Inside a car door latch, steel catch pieces swing against fixed pegs and must land quietly. Three identical cushions go into each latch, so 540,000 a year.

Each cushion sits on a moulded nylon peg of 5.0 mm diameter and 5.75 mm length, which stands on a wider shoulder. A steel plate lies 6.05 mm from that shoulder and closes the space. The pieces that strike are 4 to 5.6 mm thick, start 0.3 to 1.1 mm from the shoulder and come to rest with their edge 4.5 mm from the peg's axis. They hit from different sides at different pegs. The cushion must stay on its peg while the latch is assembled upside down.

Temperature -40 to 80 °C, with grease and damp, for 100,000 slams.

Because the blows come from different sides, a plain ring is the right shape: it needs no turning into place, and one part serves all three pegs.

The struck edge rests 4.5 mm from the axis, which sets the outside diameter at 9 mm. The bore is 4.6 mm on a 5.0 mm peg, so the ring is stretched by 0.4 mm and holds itself on without glue. About 2 mm of rubber is left between peg and steel to take the blow. The height is 5 mm. That covers most of the striking edge and stays 1 mm short of the closing plate.

EPDM stays elastic in the cold and stands water and ageing; the grease must be one that doesn't swell it. The ring is compression moulded, with straight sides and no undercut.

The model, in OpenSCAD:

```openscad
// Stop.

$fn = 96;

stop_d = 9;
stop_h = 5;
peg_d = 4.6;

eps = 0.01;

difference() {
    cylinder(d = stop_d, h = stop_h);
    translate([0, 0, -eps])
        cylinder(d = peg_d, h = stop_h + 2 * eps);
}
```
